When the rover's mast swings up on its springs, something has to end its travel exactly upright, report it, and carry the latch. That's your part; we make two a year.

Datum: on the hinge bracket's floor, midway between two holes for M3 screws that come from below, 18 mm apart across the rover.
- The mast's foot lands from above, at 37 high. A magnet sits in it over the datum.
- A magnetic switch, a barrel 4 across and 16 long, must end 0.5 below the foot. Its lead leaves from the lower end, to the rear.
- The latch is a spring strip, 16 wide and 0.5 thick. It stands upright with its back 6 ahead of the datum, is held by two M2.5 screws 8 high and 8 apart, and must bend freely above 12.

The foot presses with about 25 N on a slope; allow 100 N for knocks.

The part is a small gantry, milled from a 6061 block 26 wide, 37 high and 12 deep. The height is the stop itself, so it is one machined dimension from floor to foot, with nothing to adjust.

A window 16 × 18 goes through from front to back. The switch hangs from a 4.1 hole in the top bar into that window, and its lead turns out to the rear. The hole has no shoulder, so the switch is set 0.5 below the top and glued. The bar left above is 5 thick. The two legs are 5 wide each, and 100 N on their 115 mm² is under 1 MPa, so stiffness isn't in question.

Below the window is a solid foot, 14 high. It takes the two M3 threads from underneath, 7 deep, and the M2.5 threads for the latch from the front. The threads pass each other with 2.4 of metal between.

Above 12 the front face is cut back by 0.5. The strip then bears on the lower pad alone. The mast's catch bends it forward, off the pad, so its free length starts at the upper edge of the screw heads, about 10 high.

The model, in build123d:

```python
"""Mast stop. The raised mast's foot stands on it, and a Hall switch in its top reports that; the latch is screwed to a pad on its front (from the datum, y runs up and z forward)."""

from build123d import *

SENSOR = (4, 16)
BELLY = 122
WALL_H = 223
DECK_T = 4
DECK_Z = BELLY + WALL_H + DECK_T
FOOT_UNDER = 391
FOOT_NOSE = 200
CLEVIS_T = 5
STOP_Y = 194
STOP_SCREW_X = 9
LEAF_SCREWS = [(-4, 8), (4, 8)]
PITCH = {2: 0.4, 2.5: 0.45, 3: 0.5, 4: 0.7, 5: 0.8}
DOWN = (Align.CENTER, Align.CENTER, Align.MAX)
CUT = Mode.SUBTRACT


def top(z):
    return Plane.XY.offset(z)


def facing_y(y, way=1):
    """A face that looks along y: across it runs x (against x if it looks toward +y), and up it z."""
    return Plane((0, y, 0), x_dir=(-way, 0, 0), z_dir=(0, way, 0))


def holes(face, spots, d, depth, lead_in=0):
    with Locations(face), Locations(*spots):
        Cylinder(d / 2, depth, align=DOWN, mode=CUT)
        if lead_in:
            Cone(d / 2, d / 2 + lead_in, lead_in, align=DOWN, mode=CUT)


def tapped(face, spots, m, depth):
    """Blind threads, with the tap drill three pitches deeper."""
    holes(face, spots, m, depth)
    holes(face, spots, m - PITCH[m], depth + 3 * PITCH[m])


STOP_H = FOOT_UNDER - DECK_Z - CLEVIS_T

half = FOOT_NOSE - STOP_Y
with BuildPart() as stop:
    with BuildSketch():
        Rectangle(26, STOP_H, align=(Align.CENTER, Align.MIN))
        with Locations((0, 23)):
            RectangleRounded(16, 18, 4.5, mode=CUT)
    extrude(amount=half, both=True)
    with Locations((0, 12, half)):
        Box(30, STOP_H, 0.5, align=(Align.CENTER, Align.MIN, Align.MAX), mode=CUT)
    holes(facing_y(STOP_H), [(0, 0)], SENSOR[0] + 0.1, 8)
    tapped(facing_y(0, -1), [(-STOP_SCREW_X, 0), (STOP_SCREW_X, 0)], 3, 7)
    holes(top(half), LEAF_SCREWS, 2.5, 2 * half)

result = stop.part
```
